Trays slide into a vacuum drying oven on supports along its two side walls. The walls are heated, and the supports are also the path by which heat is conducted to the trays.

- Each support serves two tray places, 30.5 mm apart. Five are stacked on each wall at 61 mm pitch.
- The walls are flat 316L sheet, 419 mm apart.
- Uprights 4 mm thick stand on the wall at both ends of the support, with 340 mm between them. They are welded across the ends of the five supports before this rack goes on the wall.
- Trays are 406 mm wide with a flat underside, and can shift 2.5 mm to either side.
- Worst load: a full tray of 57 N resting on one side only.
- Up to 250 °C, vacuum down to 0.67 mbar and solvent vapour. No closed pocket may hold gas.
- Users reach in and wipe round the supports with alcohol.
- 8,000 a year, the same piece for left and right.

One folded channel does both jobs, holding two trays and bringing them heat. Its web lies flat on the hot wall and its two legs are the ledges. The web is 31.5 mm high, which puts the tops of the ledges 30.5 mm apart.

The ledges reach 24 mm from the wall. A centred tray overlaps each by 17.5 mm, and one pushed fully across still has 15 mm on the far side.

The sheet is 1 mm 316L, like the wall it is welded to, and stands solvent vapour bare. With 57 N at the edge of one ledge, the fold sees 57 × 24 / (340 × 1² / 6) = 24 MPa, against a yield of about 127 MPa at 250 °C.

The length of 340 mm fills the space between the uprights. The ledges' free corners are rounded to 10 mm, where hands and trays would meet them. A raw cut edge of 1 mm sheet can slice a hand that wipes along it, so the flat blank is deburred on both faces and all its cut edges are broken by 0.2 mm before it is folded. The model draws these edges square and calls for the break in a comment. Welding is in stitches along the folds, so the gap behind the web can be pumped out. The section is symmetrical and fits either wall.

The model, in build123d:

```python
"""Shelf guide. Two ledges, for two shelf places. It lies flat on the heated wall, stitch welded along both folds, and leads the heat to the shelf. Drawn with the wall at z = 0 and the ledges standing along z; in the oven y is upright."""

import math
from build123d import *

SHELF_PITCH = 61
GUIDE_T = 1
GUIDE_LEDGE = 24
GUIDE_L = 340
GUIDE_R = 10
GUIDE_H = SHELF_PITCH / 2 + GUIDE_T


def level(on):
    return on if isinstance(on, Plane) else Plane.XY.offset(on)


def outline(points, on=0):
    """A polygon; a third number on a corner is its radius."""
    corners = [p[:2] for p in points]
    clockwise = sum(a[0] * b[1] - b[0] * a[1] for a, b in zip(corners, corners[1:] + corners[:1])) < 0
    with BuildSketch(level(on)) as sketch:
        Polygon(*(corners[::-1] if clockwise else corners), align=None)
        for x, y, radius in (p for p in points if len(p) == 3):
            fillet(sketch.vertices().sort_by_distance((x, y, 0))[0], radius)
    return sketch.sketch


def bent(points, t, on, r=None):
    """The section of a sheet along its middle line, with bends of inside radius r, or else t."""
    path, r = [Vector(*p) for p in points], r or t
    ways = [(b - a).normalized() for a, b in zip(path, path[1:])]
    sides = []
    for side in (1, -1):
        out = [Vector(-w.Y, w.X) * (side * t / 2) for w in ways]
        edge = [tuple(path[0] + out[0])[:2]]
        for k in range(1, len(ways)):
            inside = ways[k - 1].cross(ways[k]).Z * side > 0
            corner = path[k] + (out[k - 1] + out[k]) / (1 + ways[k - 1].dot(ways[k]))
            edge.append((corner.X, corner.Y, r if inside else r + t))
        sides.append(edge + [tuple(path[-1] + out[-1])[:2]])
    return outline(sides[0] + sides[1][::-1], on)


def trough(width, floor, tips, t, on):
    """A U section: the outside of its floor at height floor, its legs ending at height tips."""
    half, middle = (width - t) / 2, floor + math.copysign(t / 2, tips - floor)
    return bent([(-half, tips), (-half, middle), (half, middle), (half, tips)], t, on)


# All cut edges are deburred and broken by 0.2 in the flat blank; they are drawn square
half = GUIDE_L / 2
with BuildPart() as part:
    extrude(trough(GUIDE_H, 0, GUIDE_LEDGE, GUIDE_T, Plane.YZ), half, both=True)
    extrude(outline([(-half, 0), (half, 0), (half, GUIDE_LEDGE, GUIDE_R), (-half, GUIDE_LEDGE, GUIDE_R)], Plane.XZ), GUIDE_H, both=True, mode=Mode.INTERSECT)

result = part.part
```
